Design the driving half of a slip clutch for a toy claw. When the jaws meet a finger or the end of their travel, it must slip at 0.02 N m, the same in both directions, and take hold again by itself.

It is keyed to a cross axle, 4.78 mm over 1.8 mm arms, of which 8 mm is free. Round it sits a nylon gear. From the gear's mid-plane, the gear has a pocket from −2 to +1 whose wall is serrated: 12 ridges at a radius of 5.3 mm, with valleys at 5.7. From +1 to +3.9 follows a plain bore of 7.0 mm, in which the gear needs support while it slips. The motor's case, at +4.2, keeps the gear from sliding off that way.

Speed is 83 rpm, with a slip of up to 2 seconds at each end of travel. 60,000 a year.

Spring and hub are one acetal moulding: acetal springs back well and slides on the nylon gear.

Two stems stand opposite each other on the hub, and each carries two curved arms, swept 75 degrees either way. Two noses lead and two trail in either direction, so it slips alike both ways. Each nose reaches a radius of 5.63 mm and must give 0.33 mm to pass a ridge.

The arms are 0.8 mm thick, 2.9 mm high and about 5.5 mm long from stem to nose. Taken as a straight beam, that bends them to 3 × 0.8 × 0.33 / (2 × 5.5²) = 1.3% strain, which acetal bears repeatedly. I estimate 2 to 3 N on each nose; the slip torque must be tested, and the arm's thickness trimmed in the mould.

The hub is 7.8 mm long and 6.9 mm thick at its ends, which leaves the gear's plain bore 0.05 mm of play all round. That bore is 2.9 mm long and lies to one side of the gear's mid-plane, so the gear can also tilt. At the mouth of its pocket, 3 mm beyond the bore, the ridges then stand 0.05 + 0.1 × 3 / 2.9 = 0.15 mm off centre. The arms clear them by 5.3 − 5.05 = 0.25 mm, so the bore rests on the hub before the ridges reach the stems. A hub of 6.66 mm would leave 0.17 mm of play, and even without tilt the ridges would rub on arms that clear them by 0.15 mm. A cross hole, 4.75 mm at its waist, grips the axle.

CAD program (build123d, mm):

```python
"""Clutch hub."""

import math
from functools import cache
from build123d import *

PITCH = 8
BEAM_H = 7.8
CROSS, CROSS_ARM = 4.75, 1.86  # a cross hole at its waist: a child slides an axle through it
CROSS_FLOOR = 4.7  # a closer waist, which this hub doesn't use
PLAY = 0.1  # between the arms and the floor of the gear's pocket
DRAFT = 0.6
SLOPE = math.tan(math.radians(DRAFT))
SOCKET_HUB = 6.8
GEAR_FACE = 4
CLUTCH_BORE = (5.3, 5.7)
CLUTCH_DEPTH = 3
CLUTCH_ARM = (4.25, 5.05)  # 0.25 inside the ridges, so that a tilted gear doesn't rub on the stems
CLUTCH_NOSE = 0.7
CLUTCH_SWEEP = 75
Z = Vector(0, 0, 1)


def polar(radius, angle):
    return radius * math.cos(math.radians(angle)), radius * math.sin(math.radians(angle))


def grip(kind, start, axis=Z, length=PITCH):
    """Where the part holds another: the kind of seat, and the two ends of its axis."""
    return kind, Vector(start), Vector(start) + Vector(axis) * length


def brick(builder, *grips):
    builder.part.grips = grips
    return builder.part


def tapered(outline, start, end, angle=DRAFT):
    """The outline at height start, narrowing toward end."""
    with BuildPart(mode=Mode.PRIVATE) as prism:
        extrude(outline, amount=abs(end - start), dir=Z if end > start else -Z)
        draft(prism.faces() - prism.faces().filter_by(Plane.XY), Plane.XY if end > start else -Plane.XY, angle)
    return Pos(0, 0, start) * prism.part


def flat(*corners, radius=0):
    with BuildSketch(mode=Mode.PRIVATE) as shape:
        Polygon(*corners, align=None)
        if radius:
            fillet(shape.vertices(), radius)
    return shape.sketch


def oblong(x0, x1, y0, y1, radius=0):
    return flat((x0, y0), (x1, y0), (x1, y1), (x0, y1), radius=radius)


def turned(*corners):
    """A body of revolution about z from its (radius, height) corners."""
    with BuildPart(mode=Mode.PRIVATE) as body:
        with BuildSketch(Plane.XZ):
            Polygon(*corners, align=None)
        revolve(axis=Axis.Z)
    return body.part


def post(diameter, start, end):
    """A round post or core pin, of that diameter at end and drafted wider toward start."""
    return turned((0, start), (diameter / 2 + SLOPE * abs(end - start), start), (diameter / 2, end), (0, end))


def cross(across, arm):
    with BuildSketch(mode=Mode.PRIVATE) as shape:
        Rectangle(across + 1, arm)
        Rectangle(arm, across + 1)
        Circle(across / 2, mode=Mode.INTERSECT)
    return shape.sketch


@cache
def cross_socket(mouth, floor, waist=CROSS_FLOOR):
    """A cross hole that narrows from its mouth to its grip."""
    more = 2 * SLOPE * abs(floor - mouth)
    return tapered(cross(waist + more, CROSS_ARM + more), mouth, floor)


@cache
def cross_hole(height, waist=CROSS):
    with BuildPart(mode=Mode.PRIVATE) as hole:
        add([cross_socket(height / 2, 0, waist), cross_socket(-height / 2, 0, waist)])
    return hole.part


@cache
def make_clutch_hub():
    """Two arms lead and two trail, so that it slips alike both ways. Each nose gives 0.33 with 2 to 3 N."""
    with BuildSketch() as arms:
        Circle(CLUTCH_ARM[1])
        Polygon((0, 0), polar(PITCH, -CLUTCH_SWEEP), (PITCH, 0), polar(PITCH, CLUTCH_SWEEP), align=None, mode=Mode.INTERSECT)
        with Locations(*[polar(CLUTCH_BORE[1] - 1.1 * CLUTCH_NOSE, way * CLUTCH_SWEEP) for way in (1, -1)]):
            Circle(CLUTCH_NOSE)
        Circle(CLUTCH_ARM[0], mode=Mode.SUBTRACT)
        add(oblong(3, CLUTCH_ARM[0] + 0.3, -0.6, 0.6))  # their stem
    with BuildPart() as hub:
        add([post(SOCKET_HUB + 0.1, 0, way * BEAM_H / 2) for way in (1, -1)])  # carries the gear's bore of 7.0
        with BuildSketch(Plane.XY.offset(-GEAR_FACE / 2)):
            with PolarLocations(0, 2):
                add(arms.sketch)
        extrude(amount=CLUTCH_DEPTH - PLAY)
        add(cross_hole(BEAM_H), mode=Mode.SUBTRACT)
    return brick(hub, grip("cross", (0, 0, -PITCH / 2)))


result = make_clutch_hub()
```
